One shaft carries the rotor of a 12 Nm servo motor and drives the machine. Stations run rearward from the mounting face.

- Coupling: 24 k6, stations -50 to 0; key 8 by 7 by 40 mm; M8 centre thread.
- Seal lip, 30 mm, between stations 3 and 10.
- Front bearing, 30 mm bore, 13 to 29, fixed both ways.
- Two rings, 34.00 mm bore, shrunk on at 49 to 54 and 164 to 169.
- Rotor core between them, 34.2 mm bore, driven by a tongue 7.85 mm wide that reaches to 14.3 mm from the axis. All of it slides on from the rear.
- Rear bearing, 20 mm bore, 226 to 240.
- Resolver rotor, 17 mm bore, 250 to 276; key 3 by 3 by 12 mm; clamped by an M6 screw and washer.
- Loads: 1,000 N across station -25, 43 Nm, 5,000 rpm.
- 6,000 a year.

Everything behind the front bearing slides on from the rear, so the diameters fall in that direction from a 38 mm collar: 34.06, 26, 20 and 17 mm. The collar stops the front bearing on one side and the first ring on the other. A circlip groove 28.6 mm across holds the bearing from the front.

The weakest place is the rear end of the coupling's keyway. With only the 20 mm circle beside the keyway counted, 20 Nm of bending and 43 Nm of torque give about 54 MPa combined. C45 bears that with the notch, and its seal track can be hardened.

The shaft is turned from bar, and its seats are ground between centres in one holding, so they run true to each other. The core's keyway is 8 mm wide and open to the rear.

The shaft ends at station 275.5, half a millimetre short of the resolver's rotor, so the washer presses on the rotor and not on the shaft.

The model, in CadQuery:

```python
"""Shaft. The keyways point along X."""

from math import radians, tan
import cadquery as cq

LEAD_IN = 0.5
BODY_END = 214
PLATE_T = 6
REAR_JOINT = BODY_END - PLATE_T
RESOLVER_SEAT = 42
END_D, END_L = 24, 50
KEY_W, KEY_H, KEY_L, KEY_DEPTH = 8, 7, 40, 4
KEY_FIT = 0.02
FRONT_BEARING, REAR_BEARING = (30, 62, 16), (20, 47, 14)  # 6206 and 6204
FRONT_BEARING_AT, REAR_BEARING_AT = 13, 226  # stations
CIRCLIP_GROOVE_D = 28.6
CIRCLIP_GROOVE_W = 1.6
JOURNAL_FIT = 0.01  # k5
STACK_AT, SHEETS, SHEET_T = 54, 220, 0.5
STACK_L = SHEETS * SHEET_T
RING_T = 5
RING_BORE = 34
RING_FIT = 0.06
COLLAR_D, NECK_D, TONGUE_DEPTH = 38, 26, 3
RESOLVER_BORE = 17
RESOLVER_L = 26
RESOLVER_AT = REAR_JOINT + RESOLVER_SEAT
SHAFT_TAIL = RESOLVER_AT + RESOLVER_L - 0.5
TAIL_KEY_W, TAIL_KEY_L, TAIL_KEY_DEPTH, TAIL_KEY_AT = 3, 12, 1.8, RESOLVER_AT + RESOLVER_L / 2  # key DIN 6885 A 3 x 3 x 12
PITCH = {3: 0.5, 4: 0.7, 5: 0.8, 6: 1, 8: 1.25}  # ISO 261 coarse threads


def lean(height, degrees):
    return height * tan(radians(degrees))


END_TAP, TAIL_TAP = (8, 19, 24), (6, 13.5, 16.5)


def section(points):
    """Half the section of a round piece, through points (radius, z)."""
    return cq.Workplane("XZ").polyline(points).close()


def ring(bore, outside, thickness):
    return cq.Workplane("XY").circle(outside / 2).circle(bore / 2).extrude(thickness)


RING_SEAT = (STACK_AT - RING_T, STACK_AT + STACK_L + RING_T + 1)
CIRCLIP_GROOVE = (FRONT_BEARING_AT - CIRCLIP_GROOVE_W, FRONT_BEARING_AT)
TONGUE_WAY = (STACK_AT, STACK_AT + STACK_L + 2 * RING_T)  # the centres of its ends; it runs out at the rear
KEY_AT = -END_L / 2
KEYWAYS = [(END_D / 2 - KEY_DEPTH, KEY_AT, KEY_L, KEY_W), (RESOLVER_BORE / 2 - TAIL_KEY_DEPTH, TAIL_KEY_AT, TAIL_KEY_L, TAIL_KEY_W)]


def shaft_steps():
    """From the front: diameter, the stations at which it begins and ends, and whether it is ground."""
    seats = [(END_D + JOURNAL_FIT, True), (FRONT_BEARING[0] + JOURNAL_FIT, True), (COLLAR_D, False), (RING_BORE + RING_FIT, True), (NECK_D, False),
             (REAR_BEARING[0] + JOURNAL_FIT, True), (RESOLVER_BORE - 0.02, True)]
    stations = [-END_L, 0, FRONT_BEARING_AT + FRONT_BEARING[2], *RING_SEAT, REAR_BEARING_AT, RESOLVER_AT, SHAFT_TAIL]
    return [(d, start, end, ground) for (d, ground), start, end in zip(seats, stations, stations[1:])]


def shaft_contour(stock=0):
    """Radius and station of every corner, with a 30 degree lead-in on each step; stock is what the grinder takes."""
    points = []
    for d, start, end, ground in shaft_steps():
        r, low = d / 2 + stock * ground, d / 2 - LEAD_IN
        lead = lean(r - low, 60)
        points += [(low, start), (r, start + lead)] if start < RING_SEAT[0] else [(r, start)]
        points += [(r, end - lead), (low, end)] if end >= RING_SEAT[0] else [(r, end)]
    return points


shaft = section([(0, -END_L), *shaft_contour(), (0, SHAFT_TAIL)]).revolve(360, (0, 0, 0), (0, 1, 0))
shaft = shaft.cut(ring(CIRCLIP_GROOVE_D, COLLAR_D, CIRCLIP_GROOVE_W).translate((0, 0, CIRCLIP_GROOVE[0])))

# tapped centre holes
for (d, thread, depth), end, way in ((END_TAP, -END_L, 1), (TAIL_TAP, SHAFT_TAIL, -1)):
    core, mouth = (d - PITCH[d]) / 2, d / 2 + 1
    steps = [(0, 0), (mouth, 0), (d / 2, 1 / tan(radians(30))), (d / 2, thread), (core, thread), (core, depth), (0, depth + lean(core, 20))]
    shaft = shaft.cut(section([(r, end + way * z) for r, z in steps]).revolve(360, (0, 0, 0), (0, 1, 0)))

for floor, station, length, width in KEYWAYS:
    shaft = shaft.cut(
        cq.Workplane("YZ", origin=(floor, 0, station)).slot2D(length, width - KEY_FIT, 90).extrude(KEY_H)
    )

# keyway for the core rings' tongues, open to the rear
shaft = shaft.cut(
    cq.Workplane("YZ", origin=(RING_BORE / 2 - TONGUE_DEPTH, 0, sum(TONGUE_WAY) / 2))
    .slot2D(TONGUE_WAY[1] - TONGUE_WAY[0] + KEY_W, KEY_W, 90)
    .extrude(KEY_H)
)

result = shaft
```
